Design the fixed body of an air bearing rotary table for clean laboratories, 150 a year, loaded with 264 N down and 78 N sideways 50 mm above its base. In mm from the base's centre: a 99 bearing ring, O-ring sealed at 5 bar, fills z 24 to 41, held from below by five M2.5 screws on a 92.5 circle from 18°; a 100 table turns above it, an 85 disk below, a 100.25 encoder ring and its carrier under z 17; a 102.9 cover (z 0.3 to 3.3) with 8 wide ears has M2.5 screws at ±33.5/±46 and 3 mm pins at 47.5/−34.5 and −47.5/34.5. It bolts down by M6 on an 85 square, or by M5 on side −y at x ±30, z 11.5 and 31.5; side −x takes, as y/z, an M5 air fitting 0/33, a connector box on M3 screws −29.5/20.5, −29.5/5.5, 22.5/21.5 and 2.5 pins −29.5/13, 29.5/23.2, an M3 earthing screw 34/29.5, and a bracket on M2.5 screws −14.6/21, 22.5/13, whose 36 wide tongue lies under z 18 and whose read head (y ±11, z 4 to 15) reaches in to x −52.2. The top takes accessories on eight M4 screws, at ±47.5/±35 and ±35/±47.5.

The ring's seat decides how true the table turns, so everything else is arranged round one ledge. It is 6 mm thick, from z 18 to 24, and is lapped flat and parallel to the base. Its 85.8 mm bore passes the 85 mm disk with 0.4 mm to spare all round. Counterbores 2.7 mm deep sink the ring's screw heads clear of the rotor.

The body is milled from 6061 plate and hard anodised. At 110 mm square it leaves 5.5 mm of wall beside the 99 mm bore. The air port's thread stops 4.8 mm deep, so that no thread breaks into the bore that the O-rings slide along. Its 4.2 mm drill does break through, though, and the lower O-ring passes that edge on its way in. Left sharp, the edge could nick the rubber, so it is rounded by 0.3 mm, from inside the bore and before anodising. Hard anodising also insulates, and on it the bonding lead would make no sure contact, so the M3 earthing thread and a 7 mm spot round it are masked and stay bare.

The M6 bolts stand in the corners, 60.1 mm from the axis. Their 11 mm counterbores stay 4.6 mm outside the table's rim, so a key reaches them from above. A 103 mm room, 18 mm high, holds the rotor's lower parts, and a 36.2 mm notch opens it toward −x.

The model, in build123d:

```python
"""Housing."""

import math
from collections import namedtuple
from build123d import *

Thread = namedtuple("Thread", "d pitch core clear")
M2_5 = Thread(2.5, 0.45, 2.05, 2.9)
M3 = Thread(3, 0.5, 2.5, 3.4)
M4 = Thread(4, 0.7, 3.3, 4.5)
M5 = Thread(5, 0.8, 4.2, 5.5)
Tapped = namedtuple("Tapped", "thread tap_depth drill_depth mouth")
POINT = math.tan(math.radians(31))  # height of a 118 degree drill point over its radius
EDGE = 0.3  # broken edges and lead-ins
LEAD_IN = 0.5  # at the mouths of the cover's bore and of the guide pins' holes
HOUSING_W, HOUSING_H, HOUSING_R, HOUSING_CHAMFER = 110, 41, 20, 2
SIDE = HOUSING_W / 2
BOLT_SQUARE, BOLT_HOLE, BOLT_CBORE = 85, 6.6, 11  # for M6 cap screws, ISO 4762
BOLT_CBORE_DEPTH = 15
BOLTS = [(i * BOLT_SQUARE / 2, j * BOLT_SQUARE / 2) for i, j in ((1, 1), (-1, 1), (-1, -1), (1, -1))]
ACCESSORY_LONG, ACCESSORY_SHORT = 95, 70
ACCESSORIES = [(i * a / 2, j * b / 2) for i, j in ((1, 1), (-1, 1), (-1, -1), (1, -1))
               for a, b in ((ACCESSORY_LONG, ACCESSORY_SHORT), (ACCESSORY_SHORT, ACCESSORY_LONG))]
ACCESSORY_TAP = Tapped(M4, 6.5, 8, 4.8)  # depths
SIDE_PITCH_X, SIDE_PITCH_Z, SIDE_LOW_Z = 60, 20, 11.5
SIDE_MOUNTS = [(i * SIDE_PITCH_X / 2, SIDE_LOW_Z + k * SIDE_PITCH_Z) for i in (-1, 1) for k in (0, 1)]
SIDE_TAP = Tapped(M5, 7.5, 8.8, 5.4)  # depths
PORT_AT = (0, 33)  # y, z of the M5 air port, ISO 16030
PORT_TAP = Tapped(M5, 4.8, 6.5, 5.3)  # the thread stops short of the bore that the O-rings slide in
EARTH_AT, EARTH_TAP = (34, 29.5), Tapped(M3, 5, 6, 3.3)  # for the user's bonding lead; mask the thread and a 7 mm spot round it from anodising
SEAT_D, SEAT_LEAD_IN = 99, 0.8  # bore for the bearing ring
LEDGE_D = 85.8  # the ring is screwed down on this ledge
ROOM_D, ROOM_H = 103, 18  # motor and encoder room
NOTCH_W = 36.2  # from the room into the box
RING_H = 17
RING_Z = HOUSING_H - RING_H
RING_SCREWS, RING_SCREW_CIRCLE, RING_SCREW_ANGLE = 5, 92.5, 18  # from below through the ledge, between the ring's air feeds
M2_5_CBORE_D = 5
LEDGE_CBORE_DEPTH = 2.7
COVER_Z, COVER_T, COVER_PLAY, EAR_PLAY = 0.3, 3, 0.1, 0.6  # only its round edge pilots it
COVER_TOP = COVER_Z + COVER_T
COVER_SCREWS = [(i * 33.5, j * 46) for i, j in ((1, 1), (-1, 1), (-1, -1), (1, -1))]
GUIDES = [(i * 47.5, -i * 34.5) for i in (1, -1)]  # the cover's pins, which enter the housing 3 before the motor's stator, on the cover, reaches the rotor's magnets
GUIDE_D, GUIDE_L = 3, 16
GUIDE_CLEAR_D = GUIDE_D + 0.2
GUIDE_CLEAR_DEPTH = GUIDE_L - COVER_T + 0.5
EAR_W, EAR_BLEND = 8, 3.5
COVER_TAP = Tapped(M2_5, 5.3, 6, 2.8)
BOX_SCREWS = [(-29.5, 20.5), (-29.5, 5.5), (22.5, 21.5)]
BOX_TAP = Tapped(M3, 6, 7, 3.3)
DOWELS, DOWEL_D, DOWEL_L = [(-29.5, 13), (29.5, 23.2)], 2.5, 6
DOWEL_OUT = 2.5
DOWEL_SEAT_D = DOWEL_D - 0.02
DOWEL_SEAT_DEPTH = DOWEL_L - DOWEL_OUT + 1
BRACKET_SCREWS = [(-14.6, 21), (22.5, 13)]
BRACKET_TAP = Tapped(M2_5, 5.7, 6.5, 2.8)
UP = (Align.CENTER, Align.CENTER, Align.MIN)


def ring_of(radius, count, angle=0):
    """Places evenly spaced on a circle."""
    turns = [math.radians(angle + 360 * k / count) for k in range(count)]
    return [(radius * math.cos(t), radius * math.sin(t)) for t in turns]


def half_section(points):
    """The sketch of a round piece, from (radius, z) points."""
    with BuildSketch(Plane.XZ) as section:
        with BuildLine():
            Polyline(*points, close=True)
        make_face()
    return section.sketch


def hole_form(*steps):
    """The room of a hole that goes down from z = 0, from (diameter, depth) steps."""
    points = [(0, 0), *((d / 2, -depth) for d, depth in steps)]
    if steps[-1][0]:
        points.append((0, -steps[-1][1]))
    with BuildPart() as form:
        revolve(half_section(points), Axis.Z)
    return form.part


def tapped(tap, flat=False):
    d, core = tap.thread.d, tap.thread.core
    mouth = [(tap.mouth, 0), (d, (tap.mouth - d) / 2)] if tap.mouth > d else [(d, 0)]
    point = [] if flat else [(0, tap.drill_depth + POINT * core / 2)]
    return hole_form(*mouth, (d, tap.tap_depth), (core, tap.tap_depth), (core, tap.drill_depth), *point)


def from_below(places, z):
    return Locations(*[Location((x, y, z), (180, 0, 0)) for x, y in places])


def from_box_side(places):
    return Locations(*[Location((-SIDE, y, z), (0, -90, 0)) for y, z in places])


def cover_outline(tongue_x, fitted=False, ears=True):
    """The housing's underside opening, or the cover that is fitted in it: a disk, a tongue toward the box and six ears."""
    play, ear_play = (COVER_PLAY, EAR_PLAY) if fitted else (0, 0)
    radius = (ROOM_D - play) / 2
    with BuildSketch() as outline:
        Circle(radius)
        Rectangle(-tongue_x, NOTCH_W - ear_play, align=(Align.MAX, Align.CENTER))
        for x, y in COVER_SCREWS + GUIDES if ears else ():
            SlotCenterPoint((x * 0.8, y * 0.8), (x, y), EAR_W + EAR_PLAY - ear_play)
        roots = [v for v in outline.vertices() if abs(math.hypot(v.X, v.Y) - radius) < 1e-3 and abs(v.Y) > 1]
        fillet(roots, EAR_BLEND + play / 2)
    return outline.sketch


with BuildPart() as housing:
    with BuildSketch():
        RectangleRounded(HOUSING_W, HOUSING_W, HOUSING_R)
    extrude(amount=HOUSING_H)
    chamfer(housing.edges().group_by(Axis.Z)[-1], HOUSING_CHAMFER)
    chamfer(housing.edges().group_by(Axis.Z)[0], EDGE)
    # seat of the bearing ring, on its ledge
    with Locations((0, 0, HOUSING_H)):
        add(hole_form((SEAT_D + 2 * SEAT_LEAD_IN * math.tan(math.radians(30)), 0), (SEAT_D, SEAT_LEAD_IN), (SEAT_D, RING_H),
                      (LEDGE_D, RING_H), (LEDGE_D, HOUSING_H)), mode=Mode.SUBTRACT)
    # air port; its edge in the seat is rounded, since the lower O-ring slides over it
    with from_box_side([PORT_AT]):
        add(tapped(PORT_TAP), mode=Mode.SUBTRACT)
    fillet(housing.edges().filter_by(GeomType.LINE, reverse=True).sort_by_distance((-SEAT_D / 2, *PORT_AT))[0], EDGE)
    # motor room with its notch, the recesses of the cover's ears, and lead-ins for cover and thrust disk
    extrude(cover_outline(-SIDE - 1, ears=False), ROOM_H, dir=(0, 0, 1), mode=Mode.SUBTRACT)
    extrude(cover_outline(-SIDE - 1), COVER_TOP, dir=(0, 0, 1), mode=Mode.SUBTRACT)
    for diameter, z, size in ((ROOM_D, 0, LEAD_IN), (LEDGE_D, ROOM_H, EDGE)):
        with Locations((0, 0, z)):
            Cone(diameter / 2 + size, diameter / 2 - size, 2 * size, align=UP, mode=Mode.SUBTRACT)
    with from_below(ring_of(RING_SCREW_CIRCLE / 2, RING_SCREWS, RING_SCREW_ANGLE), ROOM_H):
        add(hole_form((M2_5_CBORE_D, 0), (M2_5_CBORE_D, LEDGE_CBORE_DEPTH), (M2_5.clear, LEDGE_CBORE_DEPTH), (M2_5.clear, RING_Z - ROOM_H)), mode=Mode.SUBTRACT)
    with from_below(GUIDES, COVER_TOP):
        add(hole_form((GUIDE_CLEAR_D + 2 * LEAD_IN, 0), (GUIDE_CLEAR_D, LEAD_IN), (GUIDE_CLEAR_D, GUIDE_CLEAR_DEPTH),
                      (0, GUIDE_CLEAR_DEPTH + POINT * GUIDE_CLEAR_D / 2)), mode=Mode.SUBTRACT)
    with Locations(*[(x, y, HOUSING_H) for x, y in BOLTS]):
        CounterBoreHole(BOLT_HOLE / 2, BOLT_CBORE / 2, BOLT_CBORE_DEPTH)
    with Locations(*[(x, y, HOUSING_H) for x, y in ACCESSORIES]):
        add(tapped(ACCESSORY_TAP), mode=Mode.SUBTRACT)
    with Locations(*[Location((x, -SIDE, z), (90, 0, 0)) for x, z in SIDE_MOUNTS]):
        add(tapped(SIDE_TAP), mode=Mode.SUBTRACT)
    with from_below(COVER_SCREWS, COVER_TOP):
        add(tapped(COVER_TAP), mode=Mode.SUBTRACT)
    for places, tap in (([EARTH_AT], EARTH_TAP), (BOX_SCREWS, BOX_TAP), (BRACKET_SCREWS, BRACKET_TAP)):
        with from_box_side(places):
            add(tapped(tap), mode=Mode.SUBTRACT)
    with from_box_side(DOWELS):
        add(hole_form((DOWEL_D + 2 * EDGE, 0), (DOWEL_SEAT_D, EDGE), (DOWEL_SEAT_D, DOWEL_SEAT_DEPTH),
                      (0, DOWEL_SEAT_DEPTH + POINT * DOWEL_D / 2)), mode=Mode.SUBTRACT)

result = housing.part
```
